Design the turning table that carries the two arms of a stocker crane's carriage; 24 are built a year. Measure from the centre of its top face, y to the rear. It sits in a bearing ring of 450 mm bore, 25 high, whose upper face is 29 below the top; a gear clamps that ring from beneath and is bolted to the table by 18 M6 on a 432 circle. Two arm posts stand at x ±102, y −133, each with a 76 pilot, six M8 on a 164 circle and a 32 shaft passing down. A drive hangs from four posts with 16 spigots at (0, −192), (±170, 0) and (0, 45), each held by an M8 from above, its head sunk. A cable bush of 20 sits at (0, 106). On top, a cable tray's stands take six M5 at x ±9, y −242, 63 and 188, and a zero scale two M3 at (196, −99) and (196, −167). Beneath, a cable clamp's post takes two M5 at (11.3, 26.1) and (−6.6, 27.7), and two tie saddles an M4 each at (97, 0) and (−66, 27). The table turns flush in a 544 opening, with a 500 V-ring sealing on a fixed face 24 below the top. Each arm post tilts it with up to 570 N m. Clean room.

Its main surfaces are round, so the table is turned from aluminium 6061-T6 on a vertical lathe, then bored and drilled on a portal mill and painted.

The plate is 20 thick. The posts' M8 screws take hold over 12, or 1.5 diameters, and their drilled holes end 17 deep, so 3 of floor keeps them closed. The most loaded screw pulls with 4 × 570 / (6 × 0.164) = 2.3 kN.

Below the plate a skirt, 414 inside, reaches 50 under the top. It centres the bearing ring, whose upper face meets a shoulder, and takes the gear's screws in the middle of its wall. Above the shoulder, a 500 neck holds the V-ring under a 15 thick rim. The rim is 540 across, which leaves 2 all round in the opening.

The arm posts' seats and the hanging posts' seats are bored together on the mill, so that the drive's gears come to stand under the arms' axes.

The part in build123d (millimetres):

```python
"""Turntable."""

import math
from collections import namedtuple
from functools import cache
from build123d import *

CUT = Mode.SUBTRACT
BOTH = (1, -1)
HERE = Location()
WAY = {"+x": Rot(0, 90, 0), "-x": Rot(0, -90, 0), "+y": Rot(-90, 0, 0), "-y": Rot(90, 0, 0), "+z": Rot(0, 0, 0), "-z": Rot(180, 0, 0)}
CAP = "ISO4762"
BUTTON = "ISO7380"
SUNK = "ISO10642"
PITCH = {3: 0.5, 4: 0.7, 5: 0.8, 6: 1, 8: 1.25}
TAP_DRILL = {3: 2.5, 4: 3.3, 5: 4.2, 6: 5, 8: 6.8}
CLEARANCE = {3: 3.4, 4: 4.5, 5: 5.5, 6: 6.6, 8: 9}
COUNTERBORE = {3: 6.5, 4: 8, 5: 9.5, 6: 11, 8: 14}
SADDLE_THREAD = 6.5
Row = namedtuple("Row", "head d length grip sink seats")


def screws(head, d, length, way, points, grip, sink=0, frames=(HERE,)):
    """Screws whose heads look along way and bear at the points, in each of the frames."""
    return Row(head, d, length, grip, sink, [frame * Pos(*p) * WAY[way] for frame in frames for p in points])


def saddle_seats(places):
    """The screws of the tie saddles at the places."""
    return Row(BUTTON, 4, SADDLE_THREAD, 0, 0, places)


def mount(point, normal, along):
    """The place of a tie mount that stands along normal, and leads its bundle along its y axis."""
    return Location(Plane(point, x_dir=Vector(along).cross(Vector(normal)), z_dir=normal))


def polar(radius, angle):
    return radius * math.cos(math.radians(angle)), radius * math.sin(math.radians(angle))


def bolt_circle(diameter, count, z, start=0):
    return [(*polar(diameter / 2, start + 360 * k / count), z) for k in range(count)]


def grid(xs, ys, zs):
    return [(x, y, z) for x in xs for y in ys for z in zs]


def either(*sizes):
    return [side * size for size in sizes for side in (-1, 1)]


DECK_Z = 262
TABLE_D, TABLE_T, TABLE_TOP, TABLE_BORE = 540, 20, 286, 414
TABLE_AT = Pos(0, 0, TABLE_TOP)
MAIN_BEARING, MAIN_BEARING_Z, MAIN_PLAY = (450, 500, 25), 232, 0.08  # both rings slide in and are clamped
INNER_SHOULDER_R = 234
TABLE_SEAL_D = 500
MODULE = 2
SHOULDER_TEETH = 102
RING_TOP = -14
RING_WEB = 8
RING_UNDER = MAIN_BEARING_Z + RING_TOP - RING_WEB
RING_SCREWS = screws(CAP, 6, 40, "-z", bolt_circle(432, 18, RING_UNDER), 26)
SHOULDER_Y = -133
SHOULDER_X = MODULE * SHOULDER_TEETH / 2
SEAL_H = 9
POST_H = 25
POST_PILOT = 76
POST_BORE = 58
POST_AT = [Pos(s * SHOULDER_X, SHOULDER_Y, TABLE_TOP) * Rot(0, 0, -s * 22.5) for s in BOTH]
POST_SCREWS = screws(CAP, 8, 25, "+z", bolt_circle(164, 6, POST_H - 12), POST_H - 12, 12, POST_AT)
SCALE_T = 2
SCALE_AT = Pos(SHOULDER_X, SHOULDER_Y, TABLE_TOP)
SCALE_SCREWS = screws(BUTTON, 3, 8, "+z", [(*polar(100, a), SCALE_T) for a in either(20)], SCALE_T, frames=[SCALE_AT])
HANGERS = [(0, -192), (170, 0), (-170, 0), (0, 45)]
HANGER_SPIGOT = 16
HANGER_SEAT = 5
HANGER_TOP_SCREWS = screws(CAP, 8, 25, "+z", [(*p, TABLE_TOP - 9) for p in HANGERS], 11.5 - HANGER_SEAT, 9)
FOOT_T = 8
TRAY_FEET = (-242, 63, 188)
TRAY_STAND_SCREWS = screws(CAP, 5, 16, "+z", grid(either(9), TRAY_FEET, [TABLE_TOP + FOOT_T]), FOOT_T)
TRUNK_HOLE_D = 20
TRUNK_HOLE_Y = 106
BUNDLE_CLAMP = (60, 44, 16, 13)
AXIS_CLAMP_AT = Rot(0, 0, -5) * Pos(0, 0, 204)
CLAMP_POST_T, CLAMP_POST_AT = 10, AXIS_CLAMP_AT * Pos(0, BUNDLE_CLAMP[1] / 2, -BUNDLE_CLAMP[2] / 2)
CLAMP_POST_H, CLAMP_POST_ARCH = TABLE_TOP - TABLE_T - CLAMP_POST_AT.position.Z, (38, 20, 5.5)
CLAMP_POST_SCREWS = screws(CAP, 5, 60, "-z", grid(either(9), [CLAMP_POST_T / 2], [CLAMP_POST_ARCH[1]]), CLAMP_POST_H - CLAMP_POST_ARCH[1], frames=[CLAMP_POST_AT])
TABLE_SADDLE_AT = [mount((x, y, TABLE_TOP - TABLE_T), (0, 0, -1), (x, y)) for x, y in ((97, 0), (-66, 27))]  # for the cables of the hanging drive's motor, and of its sensor box
PLANES = {"x": (Plane.YZ, 1), "y": (Plane.XZ, -1), "z": (Plane.XY, 1)}
AXES = {"x": (1, 0, 0), "y": (0, 1, 0), "z": (0, 0, 1)}


def across(axis, level):
    """The sketch plane across an axis; its coordinates are (y, z), (x, z) or (x, y)."""
    plane, sign = PLANES[axis]
    return plane.offset(sign * level)


def outline(plane, corners):
    """A sketch through corners (u, v), (u, v, radius) or (u, v, chamfer)."""
    with BuildSketch(plane) as sketch:
        Polygon(*[corner[:2] for corner in corners], align=None)
        for u, v, edge in (corner for corner in corners if len(corner) == 3):
            (fillet if edge > 0 else chamfer)(min(sketch.vertices(), key=lambda p: math.hypot(p.X - u, p.Y - v)), abs(edge))
    return sketch.sketch


def rod(diameter, axis, start, end, spots=((0, 0),), mode=Mode.ADD):
    with BuildSketch(across(axis, start)) as sketch:
        with Locations(*spots):
            Circle(diameter / 2)
    extrude(sketch.sketch, end - start, dir=AXES[axis], mode=mode)


def bore(diameter, axis, start, end, spots=((0, 0),)):
    rod(diameter, axis, start, end, spots, CUT)


def turned(profile, mode=Mode.ADD):
    """A body turned about z from corners (radius, z)."""
    revolve(outline(Plane.XZ, profile), Axis.Z, mode=mode)


def seats_in(row, place):
    """The row's seats in the coordinates of the piece that stands at place."""
    return [place.inverse() * seat for seat in row.seats]


def sink_holes(profile, seats):
    with BuildPart() as tool:
        turned(profile)
    with Locations(*seats):
        add(tool.part, mode=CUT)


def clear(row, place=HERE):
    """Clearance holes for a row of screws, with their counterbores or countersinks."""
    r = CLEARANCE[row.d] / 2
    if row.head == SUNK:
        mouth = [(r, r - 1.12 * row.d), (1.12 * row.d, 0), (0, 0)]
    elif row.sink:
        mouth = [(r, 0), (COUNTERBORE[row.d] / 2, 0), (COUNTERBORE[row.d] / 2, row.sink), (0, row.sink)]
    else:
        mouth = [(r, 0), (0, 0)]
    sink_holes([(0, -row.grip - 0.5), (r, -row.grip - 0.5), *mouth], seats_in(row, place))


def tap(row, place=HERE, through=0):
    """Tapped holes for a row of screws: through a wall of that thickness, or blind, with the tap drill's run-on."""
    r, core, top = row.d / 2, TAP_DRILL[row.d] / 2, 1 - row.grip
    if through:
        floor = [(r, -row.grip - through), (0, -row.grip - through)]
    else:
        thread = row.length + math.ceil(1.5 * PITCH[row.d])
        drilled = thread + math.ceil(2 * PITCH[row.d])
        floor = [(r, -thread), (core, -thread), (core, -drilled), (0, -drilled)]
    sink_holes([(0, top), (r, top), *floor], seats_in(row, place))


@cache
def make_turntable():
    seat, shoulder = (MAIN_BEARING[0] - MAIN_PLAY) / 2, MAIN_BEARING_Z + MAIN_BEARING[2] - TABLE_TOP
    end, step = MAIN_BEARING_Z + 4 - TABLE_TOP, DECK_Z + 1 - TABLE_TOP
    shoulders = [(x, SHOULDER_Y) for x in either(SHOULDER_X)]
    with BuildPart() as part:
        turned([(0, 0), (0, -TABLE_T), (TABLE_BORE / 2, -TABLE_T), (TABLE_BORE / 2, end), (seat - 1, end), (seat, end + 1), (seat, shoulder), (INNER_SHOULDER_R, shoulder),
                (INNER_SHOULDER_R, step), (TABLE_SEAL_D / 2, step), (TABLE_SEAL_D / 2, step + SEAL_H - 1), (TABLE_D / 2, step + SEAL_H - 1), (TABLE_D / 2, -1), (TABLE_D / 2 - 1, 0)])
        bore(POST_BORE, "z", -TABLE_T, 0, shoulders)
        bore(POST_PILOT, "z", -3, 0, shoulders)
        bore(POST_PILOT + 1, "z", -0.5, 0, shoulders)  # clears the pilot's root
        bore(TRUNK_HOLE_D, "z", -TABLE_T, 0, [(0, TRUNK_HOLE_Y)])
        bore(HANGER_SPIGOT, "z", -TABLE_T, HANGER_SEAT - TABLE_T, HANGERS)
        clear(HANGER_TOP_SCREWS, TABLE_AT)
        for row in (RING_SCREWS, POST_SCREWS, TRAY_STAND_SCREWS, SCALE_SCREWS, CLAMP_POST_SCREWS, saddle_seats(TABLE_SADDLE_AT)):
            tap(row, TABLE_AT)
    return part.part


result = make_turntable()
```
